A thin sensor lead, six AWG30 wires, leaves a circuit board at the knee of a powered leg and has to get down past the battery without hanging loose. Please design the piece that carries it.

Measure from the knee axis, x rearward and y up. The piece fixes to the flat outer face of the knee's ear, which has two M2.5 threads at (−24, −8.5) and (−16.5, −18.5). The sensor board stands 4 mm off that face, rearward of the threads. The battery's top is at y −29 and its side lies 4 mm behind the plane of the ear's face. A charging plug, 14 mm across, goes into that side at (−26, −37.5) and must stay free. The lead should be held down to about y −42, near x −1.

Loads are only the lead's pull and knocks from clothing or hands. We need five a year.

A flat tongue does the job: screwed to the ear at the top, it hangs down beside the battery with the lead taped to its rear edge. All its features lie in one plane, so it is laser-cut from 7075 sheet with no bends.

The sheet is 2.5 mm thick. It stays below the level of the sensor board, 4 mm off the same face, and is stiff enough for a tongue that reaches about 35 mm below its lower screw.

The outline is a band round three circles: 4 mm radius at each screw and 6 mm at the tail, which ends at y −53. The tail leans rearward to x −8, which brings its edge to the lead and keeps the front edge about 0.7 mm clear of the charging plug. The two 2.9 mm holes are 12.5 mm apart, so the tongue can't swing. Round ends leave no corner to catch cloth.

The model, in CadQuery:

```python
"""Lead guard. Hangs from the knee's ear beside the pack and carries the encoder's lead."""

import math
import cadquery as cq


def polar(radius, angle, centre=(0, 0)):
    return centre[0] + radius * math.cos(math.radians(angle)), centre[1] + radius * math.sin(math.radians(angle))


def bearing_of(a, b):
    return math.degrees(math.atan2(b[1] - a[1], b[0] - a[0]))


def arcs_of(circles):
    """Where a band, laid anticlockwise round circles (x, y, r), meets each and how far it turns there."""
    normals = [bearing_of(a, b) - math.degrees(math.acos((a[2] - b[2]) / math.dist(a[:2], b[:2]))) for a, b in zip(circles, circles[1:] + circles[:1])]
    return [(start, (end - start) % 360) for start, end in zip(normals[-1:] + normals, normals)]


GUARD_SCREWS, GUARD_T, GUARD_END = [(-24, -8.5), (-16.5, -18.5)], 2.5, -53
GUARD_TAIL = -8  # leaves room for a charger's plug of 14 mm


def wrap(*circles):
    """The closed outline of a band laid anticlockwise round circles (x, y, r)."""
    outline = cq.Workplane("XY")
    for k, (circle, (start, turned)) in enumerate(zip(circles, arcs_of(circles))):
        first, middle, last = (polar(circle[2], start + turned * share, circle) for share in (0, 0.5, 1))
        outline = outline.lineTo(*first) if k else outline.moveTo(*first)
        outline = outline.threePointArc(middle, last)
    return outline.close()


guard = (
    wrap((*GUARD_SCREWS[0], 4), (GUARD_TAIL, GUARD_END + 6, 6), (*GUARD_SCREWS[1], 4))
    .pushPoints(GUARD_SCREWS)
    .circle(2.9 / 2)
    .extrude(GUARD_T)
)

result = guard
```
